- Encloses the wires that climb a side frame from a drive housing to a beam, and the back of the stop button's socket.
- Datum: the frame's inner face (x to the left), the beam's front face (y to the rear), the housing's top (z up).
- The wires leave the housing within 51 mm of the frame and are tied to it at y = 40.5 mm. Their opening in the housing's top runs from y = 14.5 mm back to the housing's 1.5 mm back sheet, whose front face is at y = 55.5 mm.
- The beam's bottom cover lies at z = 90 mm.
- Two M3 posts at z = 84 mm: one ends at y = -40 mm, facing forward, at x = 5 mm; one at y = 52 mm, facing back, at x = 13 mm.
- A cleat's left face at x = 53.5 mm has M3 threads at y = -11 and 23 mm, z = 85 mm.
- It must go on after the beam and wires, but before the screw that enters the beam's bottom cover from below at x = 61 mm, y = 6 mm: its head hangs 2 mm down, in the way.
- Splashes and wiping with 70% ethanol; no other load.
- Yearly need: 150.

The frame already forms one wall of the wire duct, so the cover needs only three. It is a channel of 1.5 mm sheet, open towards the frame, and slides on from the left over wires, cleat and posts that are already in place.

The web is 95 mm wide and the flanges are 54.8 mm deep, which puts each wall on its post or on the cleat. All four screw holes lie within 6 mm of the top edge, where the posts and the cleat are. The web and the front wall stand on the housing, and the two upright folds keep the 90 mm high walls stiff down to it. The back wall stands over the wire opening, with its outer face at y = 53.5 mm. A straight foot would leave a slot 2 mm wide and 51 mm long open behind it, and ethanol wiped down the wall could run into the housing. So the foot is folded out into a lip, which lies on the edge of the housing's back sheet and ends at y = 61.5 mm, 4.5 mm behind that sheet, where the ethanol drips off outside. A slit 0.2 mm wide parts the lip from the corner's fold; it lies beside the wire opening, over the housing's top. Gaps of 0.3 mm under the beam's cover and 0.2 mm at the frame let it slide in.

5052-H32 folds at an inside radius of one thickness, where 6061-T6 tends to crack. Laser cutting and three bends, the lip's first, need no special tools at 150 a year. White powder coat resists the ethanol.

The model, in build123d:

```python
"""Tower cover.

Drawn at its place in the machine, with x to the right, y to the rear and z up. The brief's datum lies at
(307, 151.5, 221) here, and its x runs the other way."""

from build123d import *

UP = (0, 0, 1)
DOWN = (0, 0, -1)
LEFT = (-1, 0, 0)
RIGHT = (1, 0, 0)
FRONT = (0, -1, 0)
BACK = (0, 1, 0)
CUT = Mode.SUBTRACT
CLEARANCE = {3: 3.4, 4: 4.5, 5: 5.5, 6: 6.6}
CAP_HEAD = {3: 5.5, 4: 7, 5: 8.5, 6: 10}
SHEET = 1.5  # covers; bent at a radius of one thickness
HALF_W = 307
HOUSING_TOP = 221
COVER_Y, BEAM_Z, TOWER_X, TOWER_BACK = 110, (311, 475), 252, 205
BEAM_Y = (151.5, 163.5)
CLEAT_Z = (BEAM_Z[0] - 10, BEAM_Z[0])
LIP_X, LIP_BACK = TOWER_X + 2 * SHEET, 213  # from the corner's fold, and to behind the housing's back sheet


class Screws:
    """Screws or dowels of one kind and size, and their places."""

    def __init__(self, kind, d, length, places):
        self.kind, self.d, self.length, self.places = kind, d, length, places


def on(point, way=UP, along=None):
    """A place at the point, with its z axis toward way and its x axis toward along."""
    return Location(Plane(point, x_dir=along or (BACK if way[0] else RIGHT), z_dir=way))


def screws(kind, d, length, way, points):
    """A set of screws or dowels: where their heads seat, and the side that they go in from."""
    return Screws(kind, d, length, [on(p, way) for p in points])


def row(middle, pitch, count):
    return [middle + pitch * (k - (count - 1) / 2) for k in range(count)]


def topping(posts, t=SHEET, kind="Button screw", length=6):
    """The screws that hold a sheet on a set of standoffs."""
    return Screws(kind, 3, length, [p * Pos(Z=posts.length + t) for p in posts.places])


TOWER_POSTS = [screws("Standoff", 3, 40, way, [(x, y, 305)]) for way, x, y in zip((FRONT, BACK), (HALF_W - 5, HALF_W - 13), BEAM_Y)]
TOWER_SCREWS = screws("Button screw", 3, 6, LEFT, [(TOWER_X, y, sum(CLEAT_Z) / 2) for y in row(sum(BEAM_Y) / 2, 34, 2)])


def block(xs, ys, zs, mode=Mode.ADD, r=0, axis=Axis.Z):
    """A box between limits (one number: that far to both sides), its edges along the axis rounded to r."""
    limits = [sorted(v) if isinstance(v, (tuple, list)) else (-v, v) for v in (xs, ys, zs)]
    box = Solid.make_box(*[b - a for a, b in limits], Plane([a for a, _ in limits], RIGHT, UP))
    add(box.fillet(r, box.edges().filter_by(axis)) if r else box, mode=mode)


def rod(d, zs, places=(Pos(),), mode=Mode.ADD):
    """A cylinder between two heights at each place."""
    with Locations(*places), Locations((0, 0, sum(zs) / 2)):
        Cylinder(d / 2, abs(zs[1] - zs[0]), mode=mode)


def bore(d, zs, places=(Pos(),)):
    rod(d, zs, places, CUT)


def clear_for(*groups, sunk=0):
    """Clearance holes with their countersinks or counterbores, for heads that seat so deep."""
    for g in groups:
        bore(CLEARANCE[g.d], (-g.length, 0), g.places)
        if g.kind == "Sunk screw":
            with Locations(*g.places), Locations((0, 0, sunk)):
                Cone(0, 1.12 * g.d + sunk, 1.12 * g.d + sunk, align=(Align.CENTER, Align.CENTER, Align.MAX), mode=CUT)
        elif sunk:
            bore(CAP_HEAD[g.d] + 0.5, (0, sunk), g.places)


def folded(xs, ys, zs, base, flanges, t=SHEET):
    """A sheet on the base side of a box, with flanges folded onto other sides: {side: length}."""
    limits, k = [sorted(v) if isinstance(v, (tuple, list)) else [-v, v] for v in (xs, ys, zs)], [abs(c) for c in base].index(1)

    def inset(sides, by):
        return [[lo + by * any(s[i] < 0 for s in sides), hi - by * any(s[i] > 0 for s in sides)] for i, (lo, hi) in enumerate(limits)]

    def slab(box, side, start, end):
        i = [abs(c) for c in side].index(1)
        return [sorted(limits[i][side[i] > 0] - side[i] * v for v in (start, end)) if j == i else box[j] for j in range(3)]

    block(*slab(inset(flanges, 2 * t), base, 0, t))
    for side, length in flanges.items():
        block(*slab(slab(inset(flanges, t + 0.2), side, 0, t), base, 2 * t, length or limits[k][1] - limits[k][0]))
        bend, along = slab(slab(inset(flanges, 2 * t), side, 2 * t, 2 * t), base, 2 * t, 2 * t), Vector(base).cross(Vector(side))
        start, width = Vector(*[v[c < 0] for v, c in zip(bend, along)]), max(b - a for a, b in bend)
        outer, inner = [Solid.make_cylinder(r, width, Plane(start, base, along), 90) for r in (2 * t, t)]
        add(outer - inner)


with BuildPart() as cover:
    folded((TOWER_X, HALF_W - 0.2), (COVER_Y, TOWER_BACK), (HOUSING_TOP, BEAM_Z[0] - 0.3), LEFT, {FRONT: 0, BACK: 0})
    # The back wall's foot gives way to a lip, which covers the slot in front of the housing's back sheet
    block((LIP_X, HALF_W), (TOWER_BACK - 2 * SHEET, LIP_BACK), (HOUSING_TOP, HOUSING_TOP + 2 * SHEET), CUT)
    folded((LIP_X + 0.2, HALF_W - 0.2), (TOWER_BACK - SHEET, LIP_BACK), (HOUSING_TOP, HOUSING_TOP + 10), DOWN, {FRONT: 0})
    clear_for(*map(topping, TOWER_POSTS), TOWER_SCREWS)

result = cover.part
```
